- Link between the elbow and wrist housings of a robot arm, with the wiring inside.
- Origin: the elbow housing's mouth, on the forearm's turning axis. That housing turns 1 mm from the link.
- Elbow end: an output flange 81.9 mm across reaches 12 mm into the link. A 4 mm dowel stands 4.5 mm out of its face on a 76 mm circle, square to the wrist's offset: on the right, seen from the elbow with that offset pointing down. Its rim has twelve conical seats, 7.5 mm from the origin, every 30° from 15°. A rubber band 12 mm wide covers this zone, on a 94.6 mm seat. The flange's 79 x 1.5 O-ring, 2.75 mm from the origin, seals in the link's bore.
- Wrist end: a housing face 98 mm across, 585 mm along and 144 mm to the side, its axis parallel. It has a 71.9 mm spigot, 2.5 mm long, a 68 x 1.5 O-ring, eight M4 threads every 45° on an 84 mm circle and, on the same circle midway between two threads, a 4 mm dowel. The dowel stands 4 mm out, on the side toward the forearm's turning axis.
- Load: at most 230 N m in bending.
- Painted surroundings, dust, splashes.
- 300 a year; keep it light.

The two ends lie 144 mm out of line, so the link has to bow, and it has to be hollow for the wires. A sand casting round one long core does both. A356 in T6 is strong enough, and only the ends are machined.

The link narrows from 96 mm at the elbow to a 63 mm waist and flares again to 98 at the wrist. With a 3.8 mm wall the waist's section modulus is 9,870 mm³. Even the full 230 N m there would give 23 MPa, and under 30 where the bow slants the section.

The flange slides into an 82 mm bore. Twelve radial M6 threads sit 8 mm from the origin, 0.5 mm nearer the floor than the flange's seats, so cone-point screws wedge the flange down.

At the wrist the screws go in from the forearm's side, through a 7 mm wall. The flare leaves their recesses open to the outside. The two inside the bow need an offset wrench.

CAD program (CadQuery, mm):

```python
"""Forearm. z runs from the elbow's axis toward the wrist, whose offset is toward -y; the brief's origin, the elbow housing's mouth, lies at z = 87."""

import math
import cadquery as cq

FOREARM = 734
BOW = 144
SEAM_GAP = 1
LEAD_IN = 0.5
DOWEL_FIT = 0.02
DOWEL_ROOM = 0.3  # round a dowel that only clocks a piece which a pilot centres
EDGE_BREAK = 0.4  # on cut edges that a hand meets
BAND = 1.2
HEAD_SUNK, RECESS_CONE, RECESS_FLOOR = 0.3, 1.2, 0.5
CLEAR = 4.5
COUNTERSINK = round(2.24 * 4 + 2 * HEAD_SUNK, 1)  # ISO 10642

# The elbow cartridge's output flange and the links that hold it
FLANGE_D, FLANGE_L = 82, 13
DISH_D = 70
COLLAR_D = 97
LINKS, LINK_SCREW = 12, 6
O_RING_GROOVE = 1.15
LINK_DOWEL = (4, 10, 4.5)

ELBOW_MOUTH, WRIST_REACH = 87, 62
FOREARM_ROOT, FOREARM_END = ELBOW_MOUTH + SEAM_GAP, FOREARM - WRIST_REACH
FOREARM_ROWS = ((FOREARM_ROOT, 0, 48.8), (101, 0, 48.2), (128, 0, 43.6), (168, 0, 39), (208, 2, 36), (248, 10, 33.7), (288, 23, 32.5), (328, 38.5, 32),
                (368, 56, 31.9), (408, 75, 31.7), (448, 94, 31.5), (488, 112, 31.5), (528, 127, 31.8), (568, 137, 32.7), (604, 142.3, 34),
                (628, 143.8, 35.4), (645, BOW, 38.6), (659, BOW, 44.6), (FOREARM_END, BOW, 49))
FOREARM_WALL, WRIST_PCD, WRIST_SCREWS, WRIST_SEAT = 3.8, 84, 8, 7
WRIST_BEVEL = 1.5  # on both sides of the seam
WRIST_PILOT = 72
WRIST_PILOT_L = 2.5
WRIST_BORE = 64
WRIST_RECESS = WRIST_PILOT_L + O_RING_GROOVE
FLOOR = ELBOW_MOUTH + FLANGE_L  # of the flange's socket


def turned(points, y=0):
    """A solid turned from (radius, z) points about the upright axis at y."""
    plane = cq.Plane((0, y, 0), (0, 1, 0), (1, 0, 0))
    return cq.Workplane(plane).polyline(points).close().revolve(360, (0, 0, 0), (0, 1, 0))


def dowel_hole(d, depth, tip=140):
    """A drilled hole down from the origin, with the drill's point."""
    point = d / 2 / math.tan(math.radians(tip / 2))
    return turned([(0, -depth - point), (d / 2, -depth), (d / 2, 0.2), (0, 0.2)])


def bowed(rows):
    wires = [cq.Workplane(cq.Plane((0, -bow, z), (0, 1, 0), (0, 0, 1))).circle(r).val() for z, bow, r in rows]
    return cq.Workplane(obj=cq.Solid.makeLoft(wires))


def forearm_room():
    """The forearm's inside as the sand core leaves it"""
    rows = [(z, bow, r - FOREARM_WALL) for z, bow, r in FOREARM_ROWS[2:-3]] + [(FOREARM_ROWS[-3][0], BOW, WRIST_BORE / 2)]
    root = turned([(0, FLOOR - 1), (DISH_D / 2, FLOOR - 1), (DISH_D / 2, FLOOR + 6), (FLANGE_D / 2, FLOOR + 14),
                   (rows[0][2], rows[0][0]), (0, rows[0][0])])
    end = turned([(0, rows[-1][0]), (WRIST_BORE / 2, rows[-1][0]), (WRIST_BORE / 2, FOREARM_END), (0, FOREARM_END)], -BOW)
    return bowed(rows).union(root).union(end)


def wrist_screw_holes():
    bit = turned([(0, WRIST_SEAT), (CLEAR / 2, WRIST_SEAT), (CLEAR / 2, (COUNTERSINK - CLEAR) / 2),
                  (COUNTERSINK / 2 - RECESS_CONE, RECESS_CONE), (COUNTERSINK / 2, RECESS_FLOOR),
                  (COUNTERSINK / 2, -27.2), (0, -27.2)]).val()
    return (
        cq.Workplane("XY", origin=(0, -BOW, FOREARM_END - WRIST_SEAT))
        .polarArray(WRIST_PCD / 2, 180 / WRIST_SCREWS, 360, WRIST_SCREWS)
        .eachpoint(lambda loc: bit.moved(loc), True)
    )


def link_holes():
    """Threads under the seam band, for the screws that wedge an output flange down"""
    bit = cq.Workplane("YZ").circle(LINK_SCREW / 2).extrude(10).val()
    return (
        cq.Workplane("XY", origin=(0, 0, ELBOW_MOUTH + (FLANGE_L + SEAM_GAP) / 2 + 1))
        .polarArray(FLANGE_D / 2 - 1, 180 / LINKS, 360, LINKS)
        .eachpoint(lambda loc: bit.moved(loc), True)
    )


def link_dowel():
    """The hole in a link's seat for the dowel that clocks it on an output flange"""
    d, _, proud = LINK_DOWEL
    return (
        dowel_hole(d + DOWEL_ROOM, proud + 0.5)
        .rotate((0, 0, 0), (1, 0, 0), 180)
        .translate((-(DISH_D + FLANGE_D) / 4, 0, FLOOR))
    )


def make_forearm():
    # bore for the output flange, with its lead-in
    socket = turned([(0, FLOOR), (FLANGE_D / 2, FLOOR), (FLANGE_D / 2, FOREARM_ROOT + LEAD_IN),
                     (FLANGE_D / 2 + LEAD_IN + SEAM_GAP, ELBOW_MOUTH), (0, ELBOW_MOUTH)])

    # seat for the seam band, with the edges beside it broken
    seat, edge = COLLAR_D / 2 - BAND, FOREARM_ROWS[1][2]
    band = turned([(seat - EDGE_BREAK - SEAM_GAP, ELBOW_MOUTH), (seat, FOREARM_ROOT + EDGE_BREAK), (seat, FLOOR),
                   (edge - EDGE_BREAK, FLOOR), (edge + 1, FLOOR + EDGE_BREAK + 1), (edge + 1, ELBOW_MOUTH)])

    recess = turned([(0, FOREARM_END - WRIST_RECESS), (WRIST_PILOT / 2, FOREARM_END - WRIST_RECESS),
                     (WRIST_PILOT / 2, FOREARM_END - LEAD_IN), (WRIST_PILOT / 2 + 1.5, FOREARM_END + 1), (0, FOREARM_END + 1)], -BOW)
    r = FOREARM_ROWS[-1][2]
    bevel = turned([(r - WRIST_BEVEL, FOREARM_END), (r + 1, FOREARM_END), (r + 1, FOREARM_END - WRIST_BEVEL - 1)], -BOW)
    wrist_dowel = dowel_hole(4 + DOWEL_FIT, 6).translate((0, WRIST_PCD / 2 - BOW, FOREARM_END))

    return (
        bowed(FOREARM_ROWS)
        .cut(forearm_room())
        .cut(socket)
        .cut(band)
        .cut(recess)
        .cut(bevel)
        .cut(wrist_screw_holes())
        .cut(link_holes())
        .cut(wrist_dowel)
        .cut(link_dowel())
    )


result = make_forearm()
```
